In a robot arm's shoulder and elbow, a reducer carries one side of the moving link. This pivot carries the other, and the arm's cables pass through it.

- Datum: outer face of the fixed cheek, measured inward.
- 0 to 7 mm: a 40 × 52 × 7 mm ball bearing, seated in the cheek.
- About 7 to 11 mm: a shaft seal for 40 mm.
- From 17 mm: the moving link, of cast aluminium A356, with a 39.94 mm bore, 10 mm deep, which opens into the hollow link.
- Outside the cheek, 5 mm are free before the cables cross.
- The cable bundle, 16 mm thick, twists up to 205° one way and must not chafe.
- Radial load: up to 500 N.
- It must come out again for service, from outside.
- Needed: 100 yearly.

A turned sleeve does three jobs on one diameter: bearing seat, seal track and press fit. 303 turns well and doesn't rust under the seal's lip.

The outside is 40.01 mm. In the link's 39.94 mm bore that gives 0.07 mm of interference, so the pivot needs no screw. It is 27 mm long: 17 mm to the link, then the full 10 mm of its bore.

A head 43.6 mm across and 2 mm thick stops against the bearing's inner ring and stays under the cables.

The bore is 32 mm, twice the bundle's thickness, so the cables can twist freely. That leaves a 4 mm wall. With 500 N acting 13.5 mm out from the link, bending is only about 2 MPa. The press fit loads the wall far harder: where the link's own wall backs the bore, 0.07 mm presses with about 40 MPa, which squeezes the inside of the sleeve to about 220 MPa. 303 yields at about 240, so the wall holds, but with little to spare, and must not be made thinner. Both mouths have 0.8 mm chamfers to spare the cables. An internal puller grips the free inner end.

CAD program (CadQuery, mm):

```python
"""Trunnion 6808. Takes its bearing on the bench, and is then pressed into the inner link; the harness runs through it. An internal puller takes it out by its free inner end.
z = 0 is the cheek's outer face, under the head; the sleeve runs inward, toward -z."""

import cadquery as cq

BEARINGS = {6800: (10, 19, 5), 6901: (12, 24, 6), 6805: (25, 37, 7), 6808: (40, 52, 7)}
LEAD_IN = 0.5
SEAT = 0.01
TRUNNIONS = {6808: (32, 27, 48), 6805: (19, 20, 33)}  # by bearing: bore, length under the head, lip seal

bearing = 6808

hollow, long, _ = TRUNNIONS[bearing]
d = BEARINGS[bearing][0]
trunnion = (
    cq.Workplane("XY")
    .circle((d + 3.6) / 2)
    .extrude(2)
    .faces(">Z")
    .edges()
    .chamfer(0.3)
    .faces("<Z")
    .workplane()
    .circle((d + SEAT) / 2)
    .extrude(long)
    .faces("<Z")
    .edges()
    .chamfer(LEAD_IN)
    .faces("<Z")
    .workplane()
    .hole(hollow)
    .edges(cq.selectors.RadiusNthSelector(0))
    .chamfer(0.8)
)

result = trunnion
```
